Each toy spider has two eyes, 100,000 a year in all, which a child presses into the head by hand and which then have to stay put. An eye covers a flat round pad 12.5 mm across; behind the pad's face, a hole of about 3.5 mm runs through 3.1 mm of plastic to an open space inside. Nothing loads it but fingers, and it should look like a dark, domed lens.

Lens and fastener can be one piece if the material springs, so I use black acetal and no glue.

The lens matches the pad at 12.5 mm and rises 3.2 mm, with rounded shoulders that give fingernails little to pull on. Behind it is a 3.4 mm stem, split along almost its whole length by a 1.3 mm slot. The barbs spread to 4.2 mm and catch 3.35 mm behind the face, 0.25 mm past the wall.

Going in, each prong bends (4.2 - 3.5) / 2 = 0.35 mm. It is 1.05 mm thick and 3.3 mm long. Its section is a D, whose round outer side lies 0.62 mm from the neutral axis, so the strain there is 3 × 0.62 × 0.35 / 3.3² = 6%. Acetal takes that once or twice, which is enough for a part that is fitted and left. A shorter slot would raise the strain.

The eye lies on its side in the mould, where blades from both halves form the slot.

CAD program (CadQuery, mm):

```python
"""Eye."""

import math
import cadquery as cq

SHELL_WALL = 1.5
EYE_D = 12.5
EYE_H = 3.2
EYE_PAD = 1.6
EYE_PEG = 3.4


def barb(neck, wide, height, z):
    """The end of a split pin, down from its bearing face at z: each prong's half dome is the neck's circle moved outward, so it passes when squeezed."""
    tip, radius = neck / 2 - 0.8, 0.9
    lean = math.atan2(0.8, height - 0.4)
    reach = radius * math.tan((math.pi / 2 - lean) / 2)
    dome = (
        cq.Workplane("XZ", origin=(0, (wide - neck) / 2, z))
        .moveTo(0, 0)
        .lineTo(neck / 2, 0)
        .lineTo(neck / 2, -0.4)
        .lineTo(tip + reach * math.sin(lean), -height + reach * math.cos(lean))
        .tangentArcPoint((tip - reach, -height), relative=False)
        .lineTo(0, -height)
        .close()
        .revolve(360, (0, 0, 0), (0, 1, 0))
    )
    half = (
        cq.Workplane("XY", origin=(0, 0.45, z - height))
        .box(2 * wide, wide - 0.45, height, centered=(True, False, False))
    )
    prong = dome.intersect(half)
    return prong, prong.mirror("XZ")


def make_eye():
    """A lens on a split stem that snaps through the cheek."""
    r, catch = EYE_D / 2, -EYE_PAD - SHELL_WALL - 0.25
    eye = (
        cq.Workplane("XZ")
        .polyline([
            (0, catch),
            (EYE_PEG / 2, catch),
            (EYE_PEG / 2, 0),
            (r, 0.2),
            (r - 0.3, 1.4),
            (r - 2, EYE_H - 0.3),
            (0, EYE_H),
        ])
        .close()
        .revolve(360, (0, 0, 0), (0, 1, 0))
    )
    # the lens's two outer corners, at radius r - 0.3 and r - 2
    eye = eye.edges(cq.selectors.RadiusNthSelector(2)).fillet(1)
    eye = eye.edges(cq.selectors.RadiusNthSelector(1)).fillet(2)
    for prong in barb(EYE_PEG, EYE_PEG + 0.8, 1.6, catch):
        eye = eye.union(prong)
    slot = (
        cq.Workplane("XY", origin=(0, 0, catch - 2))
        .rect(8, 1.3)
        .extrude(-0.05 - (catch - 2))
    )
    return eye.cut(slot)


result = make_eye()
```
